For public relays, a clinic's exoskeleton carries a 1 kg torch in front of the left hip, and this arm reaches from the pelvis to the torch's cup. With x outward from the hip drive's mounting face and distances ahead of the hip axis, a flat metal tongue 8 mm thick and 24 mm high, centred at x = 16, stands free from 42 to 82 mm ahead; the arm pushes onto it, and an M5 thumb screw from outside enters the tongue's hole at 62 mm. At the other end the cup has a 20 mm square peg, 26 mm long, whose root lies 290 mm ahead, at x = -48 and 6 mm below the tongue's middle, and which points outward and 30° to the rear; it is glued in for good. The left thigh swings up beneath the arm and meets it at 99° of hip flexion, 9° above sitting; the hip's whole range, to 108°, needs the holder off. The holder goes on and off without tools, works indoors, and 100 are made a year.

The two ends are sockets at odd angles to each other, and the path between them curves. Sintering in PA12 makes that as one solid piece; milling would need several set-ups and a block some 250 mm long.

Both sockets have 0.25 mm of play on each side. The one for the tongue is flat and 39 mm deep, so the arm cannot turn or droop on it beyond that play. Its floor lies 83 mm ahead, 1 mm beyond the tongue's end. Sintering is true to some 0.3 mm, and the screw has only 0.25 mm round it in the tongue's 5.5 mm hole, so a floor right at the tongue's end could come out too shallow and keep the screw from entering. Pushed right home, the arm is drawn back by about 1 mm until the screw enters. The thumb screw turns in a metal insert melted into the outer side, as a thread in nylon would wear with each removal. The other socket is square, which keeps the cup upright while the glue sets, with walls of nearly 5 mm, and 3.4 mm at the rounded corners.

Between them the section stays tall and narrow, 46 × 14 mm at its slimmest. The torch hangs 125 mm further ahead and 115 mm to the side, so its 10 N bend the arm with 1.2 N m and twist it with about as much: some 1 MPa. Stiffness in the hand and a smooth outline decide the shape, not strength. The arm bows outward on its way, and a shallow seam runs round it near the wrist.

The rising thigh meets the arm's underside some 240 mm from the hip axis, where the drive's peak of 95 N m presses with up to 400 N and can crush a finger. Nothing on the holder tells the controller that it is there. The controller must therefore always stop the left hip at 93°, which keeps 25 mm open, and allow more only once the therapist has confirmed that the holder is off.

The model, in build123d:

```python
"""Torch arm.

X points outward from the hip drive's mounting face, Y to the rear from the hip axis, so places ahead are negative, and Z up from the tongue's middle.
TONGUE_Y, SOCKET_Y and THUMB_Y are plain distances ahead, and so positive. TORCH_AT is measured from the middle of the exoskeleton and from the floor.
"""

import math
from build123d import *

LEG_X = 176  # from the middle to each drive's mounting face
SHANK = 440
ANKLE_Z = 60
HIP_POSE, KNEE_POSE = 90, 94
SHANK_LEAN = KNEE_POSE - HIP_POSE
HIP_Z = ANKLE_Z + SHANK * math.cos(math.radians(SHANK_LEAN))
ARM_RISE = 114
PELVIS_T = 12
BEAM_Z = HIP_Z + ARM_RISE
TORCH_AT = (111, -300, 607)
TONGUE_T, TONGUE_H, TONGUE_Y, SOCKET_Y, THUMB_Y = 8, 24, (1, 82), 44, 62
UP = (0, 0, 1)
PLUS_X = (1, 0, 0)
PLUS_Y = (0, 1, 0)
HANGING = (Align.CENTER, Align.CENTER, Align.MAX)


def polar(r, angle):
    return r * math.cos(math.radians(angle)), r * math.sin(math.radians(angle))


def segments(points, closed=True):
    """Lines and arcs (start, end, radius) through corners (x, y, size). A size rounds its corner, a negative one chamfers it; a positive radius turns left."""
    corners = []
    for k, point in enumerate(points):
        at, size = Vector(*point[:2]), point[2] if len(point) > 2 else 0
        if not size:
            corners.append((at, at, 0))
            continue
        before, after = (at - Vector(*points[k - 1][:2])).normalized(), (Vector(*points[(k + 1) % len(points)][:2]) - at).normalized()
        turn = math.atan2(before.cross(after).Z, before.dot(after))
        back = size * math.tan(abs(turn) / 2) if size > 0 else -size
        corners.append((at - before * back, at + after * back, math.copysign(size, turn) if size > 0 else 0))
    run = []
    for k, corner in enumerate(corners):
        run.append(corner)
        if closed or k + 1 < len(corners):
            run.append((corner[1], corners[(k + 1) % len(corners)][0], 0))
    return [(a, b, r) for a, b, r in run if (b - a).length > 1e-6]


def outline(points):
    """The face inside these corners."""
    if sum(a[0] * b[1] - a[1] * b[0] for a, b in zip(points, [*points[1:], points[0]])) < 0:
        points = points[::-1]
    edges = []
    for a, b, r in segments(points):
        if r:
            sag = math.copysign(abs(r) - math.sqrt(max(r * r - (b - a).length ** 2 / 4, 0)), r)
            edges.append(Edge.make_three_point_arc(a, (a + b) / 2 + (b - a).normalized().cross(Vector(UP)) * sag, b))
        else:
            edges.append(Edge.make_line(a, b))
    return Face(Wire(edges))


def oblong(x, y, r=0):
    return outline([(x[0], y[0], r), (x[1], y[0], r), (x[1], y[1], r), (x[0], y[1], r)])


def about(half, middle=0):
    return middle - half, middle + half


def layer(shape, start, end, plane=Plane.XY, mode=Mode.ADD):
    """Extrudes a sketch between two heights over a plane."""
    return extrude(plane.offset(start) * shape, end - start, dir=plane.z_dir, mode=mode)


TONGUE_X = PELVIS_T + TONGUE_T / 2
ELBOW = Vector(TORCH_AT) - Vector(LEG_X, 0, BEAM_Z)
WRIST_HEADING, WRIST_L, PEG, PEG_L, PRINT_PLAY = 30, 20, 20, 26, 0.25
WRIST = ELBOW + Vector(polar(WRIST_L, WRIST_HEADING))
TORCH_ARM_ROWS = [((TONGUE_X, -86, 0), -90, 22, 48), ((32, -125, -1), -58, 15, 50), ((50, -175, -3), -90, 14, 46), ((31, -228, -5), -128, 22, 40),
                  (tuple(WRIST + Vector(polar(48, WRIST_HEADING))), WRIST_HEADING - 180, 35, 37)]


def facing(at, heading):
    return Plane(at, x_dir=polar(1, heading + 90), z_dir=polar(1, heading))


def section(at, heading, width, height):
    return facing(at, heading) * oblong(about(width / 2), about(height / 2), 0.46 * width)

with BuildPart() as arm:
    sections = [section(*row) for row in TORCH_ARM_ROWS]
    loft(sections)
    extrude(sections[0], -TORCH_ARM_ROWS[0][0][1] - SOCKET_Y, dir=PLUS_Y)
    loft([sections[-1], section(WRIST, WRIST_HEADING - 180, 30, 31)])
    at, heading, width, height = TORCH_ARM_ROWS[-2]
    extrude(section(at, heading, width + 6, height + 6) - section(at, heading, width - 2, height - 2), 0.6, both=True, mode=Mode.SUBTRACT)  # seam
    layer(oblong(about(TONGUE_T / 2 + PRINT_PLAY, TONGUE_X), about(TONGUE_H / 2 + PRINT_PLAY)), SOCKET_Y, TONGUE_Y[1] + 1, Plane.XZ, Mode.SUBTRACT)  # end room, so that the thumb screw always finds its hole
    layer(oblong(about(PEG / 2 + PRINT_PLAY), about(PEG / 2 + PRINT_PLAY), 5), 0, PEG_L + 1, facing(WRIST, WRIST_HEADING), Mode.SUBTRACT)
    with Locations(Plane((TONGUE_X + 11, -THUMB_Y, 0), z_dir=PLUS_X)):  # heat-set insert M5
        Cylinder(3, 9, align=HANGING, mode=Mode.SUBTRACT)

result = arm.part
```
